- Keeps the data lead of a lifting carriage taut. The lead comes down from a pulley and is gripped here, on a sprung part that follows chain stretch.
- Datum: underside of a fixed steel bar, 19 mm thick, with a vertical 15.5 mm hole for this part to slide in.
- Travel from rest: 50 mm up, 10 mm down, with a stop at each end.
- Spring: below the bar, 24 mm outside, 20 mm inside, 110 mm long at rest. It pushes this part down with about 45 N, rising as it shortens.
- Lead: 8 mm, passing right through. A bought cable gland with an M16 x 1.5 neck, 8 mm long, grips it at the bottom end. Above this part the lead leans by 0.7 to 1.6 degrees as the mast moves, for it leaves the pulley 29 mm to the side of the hole's axis.
- A moving mast bar passes 20 mm from the hole's axis.
- Indoors, 150 a year.

One turned part can guide the spring, hold the gland and carry both stops. The forces are small, so C45 is chosen for clean threads and a good sliding surface, and blackened.

From the bottom: a head 25 mm across and 16 mm high takes the spring's end and, from below, the gland's thread, 10.5 mm deep. Its radius of 12.5 mm stays clear of the mast bar. Above it, 60 mm of 19 mm diameter guides the spring with 0.5 mm all round. The sleeve then steps down to 15 mm to slide in the bar.

That step is the upper stop: it meets the bar after 110 - 60 = 50 mm. A circlip in a groove 10 mm above the bar's top is the lower stop, and lets the sleeve be fitted from below.

A 10 mm bore takes the lead freely and leaves 2.15 mm of wall under the groove. It is drilled from both ends, as the part is 160 mm long. The lead has only 1 mm of room all round, and over the bore's length its lean would carry it 2 to 4.5 mm aside, so it always rubs on the bore's upper mouth. A sharp drilled edge would wear into its sheath there, so the mouth is rounded to a radius of 1 mm. That leaves a flat ring 1 mm wide inside the outer chamfer.

CAD program (CadQuery, mm):

```python
"""Tensioner sleeve."""

import cadquery as cq

T19 = 19.05
PITCH = 1.5  # M16, fine thread
TAKE_UP = (-10, 50)
TAKE_UP_HEAD = 16
TAKE_UP_FITTED = 110
TAKE_UP_CLIP = TAKE_UP_FITTED + T19 - TAKE_UP[0]

# the spring stands on z = 0; a shoulder and a circlip end the travel
shoulder, top = TAKE_UP_FITTED - TAKE_UP[1], TAKE_UP_CLIP + 5
lead = 0.5

blank = (
    cq.Workplane("XZ")
    .polyline([
        (0, -TAKE_UP_HEAD),
        (25 / 2 - lead, -TAKE_UP_HEAD),
        (25 / 2, -TAKE_UP_HEAD + lead),
        (25 / 2, -lead),
        (25 / 2 - lead, 0),
        (19 / 2, 0),
        (19 / 2, shoulder - lead),
        (19 / 2 - lead, shoulder),
        (15 / 2, shoulder),
        (15 / 2, TAKE_UP_CLIP),
        (14.3 / 2, TAKE_UP_CLIP),
        (14.3 / 2, TAKE_UP_CLIP + 1.1),
        (15 / 2, TAKE_UP_CLIP + 1.1),
        (15 / 2, top - lead),
        (15 / 2 - lead, top),
        (0, top),
    ])
    .close()
    .revolve(360, (0, 0), (0, 1))
)

# a gland in its head grips the carriage's lead, which so follows the stretch and wear of the chains
sleeve = (
    blank
    .faces("<Z").workplane().hole(10)
    .faces("<Z").workplane().hole(16 - PITCH, 10.5 + 3 * PITCH)
    .faces("<Z").workplane().hole(16, 10.5)
)

# the leaning lead rubs on the bore's upper mouth
sleeve = sleeve.faces(">Z").edges(cq.selectors.RadiusNthSelector(0)).fillet(1)

result = sleeve
```
